Turning a knob on a tube cutter spins a screw that stays in place. The part wanted here turns that spin into travel of the wheel slide.

- Screw: M8 x 1.25, left-hand, greased steel.
- Slide: a rectangular steel tube, 15 x 14 mm outside, with a gap 8.1 mm long for this part. The gap is open on three sides; on the fourth, a wall stands 6.1 mm from the screw's axis. Thrust goes forward into the gap's front face, whose walls are 1.4 mm thick.
- Barrel guide around it: 15.06 mm in the direction of that wall and 14.06 mm across, centred on the screw, corners 1.5 mm. Toward full opening it widens by up to 0.25 mm a side.
- Closing thrust is 1,250 N, with about 0.9 N m trying to turn the part.
- It should find its own centre on the screw.
- 50,000 a year.

The barrel's guide is the strongest thing nearby to resist turning, so the nut fills it: 13.8 mm across and 13.2 mm the other way, 0.13 mm a side clear of the guide at its narrowest. It stops 0.3 mm short of the slide's closed wall. With this float it centres on the screw and does not bind the slide.

At 8 mm long it has one diameter of thread, 6.4 turns. Flank pressure is 1,250 / (π x 7.19 x 0.68 x 6.4) = 13 MPa, low for greased steel. The 8.1 mm gap leaves 0.1 mm of play.

The outline is the same all along the axis, so the part can be pressed and sintered in steel with its core hole. One end is then ground to length and the left-hand thread tapped. Corners of 1.5 mm match the guide and spare the press tool.

The model, in CadQuery:

```python
"""Feed nut."""

import cadquery as cq

SLIDE_W = 15
SLIDE_H = 14
NUT_L = 8
NUT_FLAT = 5.8
NUT_R = 1.5
NUT_FLOAT = 0.1
FEED_D = 8


def nut_section():
    """The slide's outline less its closed wall, so that the guide takes the nut's torque."""
    side, below = SLIDE_H / 2 - NUT_FLOAT, NUT_FLOAT - SLIDE_W / 2
    return (
        cq.Workplane("XY")
        .moveTo(0, (below + NUT_FLAT) / 2)
        .rect(2 * side, NUT_FLAT - below)
    )


nut = (
    nut_section()
    .extrude(NUT_L)
    .edges("|Z")
    .fillet(NUT_R)
    .faces(">Z")
    .workplane(origin=(0, 0, 0))
    .hole(FEED_D)
)

result = nut
```
